Each wheel axle of a 236 kg robot runs in two 6005 bearings (25 × 47 × 12 mm), pressed into one 47 mm bore. We need a part that keeps their outer rings apart.

Measure from the lip at the bore's outboard end. The first bearing sits against that lip, which is open to 42 mm. The second bearing's far face lies 52 mm from it, where the gearbox holds it. Between the inner rings a sleeve turns with the axle; it is up to 41.2 mm in diameter and must not touch.

The second bearing is pressed in against your part with up to 2 kN. In use the wheel pushes sideways with about 400 N. The place is closed and dry. Quantity: 80 a year.

The length follows from the stack: 52 − 2 × 12 = 28 mm. Both faces must be square to the axis, since they set the second bearing, so the ring is turned from 6061 tube and parted off.

The outside is 46.8 mm. That slides into the 47 mm bore without a press, yet the ring still stands behind the outer rings. The bore is 42 mm, as wide as the lip, and leaves 0.4 mm a side round the turning sleeve.

With 0.3 mm chamfers, the end faces keep about 250 mm². The 2 kN pressing force then gives 8 MPa, and the wheel's 400 N under 2 MPa, so aluminium is ample and steel would only add weight.

The part in FreeCAD (millimetres):

```python
"""Bearing spacer.

z runs along the axle, outboard; the lip's face, the brief's datum, is at z = 57, and the ring lies from z = 17 to 45."""

import FreeCAD as App
import Part
from FreeCAD import Vector

JOURNAL_D = 25
AXLE_BEARING = ("6005", JOURNAL_D, 47, 12)
PILOT_DEPTH = 5
LIP_D = 42
LIP_T = 3
BOSS_END = 60


def turn(corners):
    """Revolves corners (r, z) about the z axis."""
    points = [Vector(r, 0, z) for r, z in corners]
    profile = Part.Face(Part.makePolygon(points + points[:1]))
    return profile.revolve(Vector(0, 0, 0), Vector(0, 0, 1), 360)


def sleeve(inner, outer, start, end, edge):
    """The corners of a plain ring, by its radii, chamfered by edge."""
    return [
        (inner, start + edge),
        (inner + edge, start),
        (outer - edge, start),
        (outer, start + edge),
        (outer, end - edge),
        (outer - edge, end),
        (inner + edge, end),
        (inner, end - edge),
    ]


wide = AXLE_BEARING[3]
spacer = turn(sleeve(LIP_D / 2, AXLE_BEARING[2] / 2 - 0.1, PILOT_DEPTH + wide, BOSS_END - LIP_T - wide, 0.3))

result = spacer
Part.show(result)
```
